- Bore it slides in: 29 × 20 mm with half-round ends, greased, up to 500 mm/s.
- Job: turn air pressure into thrust both ways, keep the rod from turning, and carry two magnets for position switches.
- Datum: the face on the rod side, on the axis.
- Rod: 9.98 mm diameter with a flat shoulder, then an M6 stud 11 mm long, tightened to 2.5 kN. No air may pass along it.
- Rubber seal: 3 mm high, foot 2.1 mm wide, to be squeezed by 0.3 mm.
- PTFE guide strip: 9.5 × 1.5 mm, wrapped round; it should keep the metal off the bore.
- Magnets: 10 × 5 × 3 mm, poled along the stroke, one toward each round end.
- Both end faces strike rubber stops at up to 1.9 kN.
- Length 25 mm at most, since it adds to the cylinder.
- 4,000 a year.

The strip in its groove guides the rod's inner end, so the groove must run true to the rod's seat. I mill outline, grooves, magnet slots and seat in one set-up, from 6061-T6, and anodise the piece.

- The outline stands 0.25 mm off the bore, so the metal stays clear while the strip, with 0.025 mm of play a side, does the guiding.
- The seal groove is 2.4 mm wide, and its floor lies 2.7 mm from the bore: 0.3 mm less than the seal's height.
- The magnets drop into slots cut across the round ends under the strip, which then keeps them in. This saves a separate magnet groove and holds the length to 21 mm.
- The rod seats in a 10.02 mm pilot, 4.5 mm deep. The M6 hole beyond it is blind, with 1.1 mm of metal left at the rear face, so no air passes the thread.

The model, in CadQuery:

```python
"""Piston. From the rod side at z = 0: seal groove, then the wear ring's groove with a magnet slot across each round end."""

import math
import cadquery as cq

BORE_W, BORE_H = 29, 20  # 494 mm2, the area of a round 25 mm bore
MOUTH = 0.3  # chamfer at the mouths of tapped holes
EDGE = 0.4  # broken edges
DRILL_POINT = 140
PISTON_L, PISTON_PLAY = 21, 0.25
PILOT_D, PILOT_L = 10.02, 4.5
STUD_TAP, STUD_DRILL = 12.5, 14.5  # blind, so no air passes the thread
SEAL_AT, SEAL_GROOVE, SEAL_DEPTH = 4, 2.4, 2.7
WEAR_AT = 14
WEAR_GROOVE = 9.7
WEAR_PLAY = 0.025
WEAR_T = 1.5
MAGNET_W = 5
MAGNET_L = 3
MAGNET_X = 8.5
MAGNET_PLAY = 0.2
STUD_D = 6
STUD_CORE = 5
WEAR_DEPTH = WEAR_T + WEAR_PLAY
MAGNET_FLOOR, MAGNET_SLOT = MAGNET_X - MAGNET_W / 2, MAGNET_L + MAGNET_PLAY


def oval(inset):
    """The bore's outline, inset all round."""
    return cq.Workplane("XY").slot2D(BORE_W - 2 * inset, BORE_H - 2 * inset)


def oval_band(inset, at, width):
    """What a groove takes away: all between the bore and the outline at that inset."""
    band = oval(0).extrude(width).cut(oval(inset).extrude(width))
    return band.translate((0, 0, at - width / 2))


def turned(outline):
    """The solid of revolution about Z of an outline of (diameter, z)."""
    points = [(d / 2, z) for d, z in outline]
    return cq.Workplane("XZ").polyline(points).close().revolve(360, (0, 0), (0, 1))


piston = oval(PISTON_PLAY).extrude(PISTON_L).faces("|Z").edges().chamfer(EDGE)
piston = piston.cut(oval_band(SEAL_DEPTH, SEAL_AT, SEAL_GROOVE))
piston = piston.cut(oval_band(WEAR_DEPTH, WEAR_AT, WEAR_GROOVE))

magnet_slots = (
    cq.Workplane("XY", origin=(0, 0, WEAR_AT))
    .pushPoints([(s * (MAGNET_FLOOR + BORE_H / 2), 0) for s in (1, -1)])
    .box(BORE_H, BORE_H, MAGNET_SLOT)
)
piston = piston.cut(magnet_slots)

# the rod's pilot, and the blind tapped hole up from its floor, with its chamfer and the drill's point
tip = STUD_DRILL + STUD_CORE / 2 / math.tan(math.radians(DRILL_POINT / 2))
rod_hole = turned([
    (0, 0),
    (PILOT_D + 2 * MOUTH, 0),
    (PILOT_D, MOUTH),
    (PILOT_D, PILOT_L),
    (STUD_D + 2 * MOUTH, PILOT_L),
    (STUD_D, PILOT_L + MOUTH),
    (STUD_D, PILOT_L + STUD_TAP),
    (STUD_CORE, PILOT_L + STUD_TAP),
    (STUD_CORE, PILOT_L + STUD_DRILL),
    (0, PILOT_L + tip),
])

result = piston.cut(rod_hole)
```
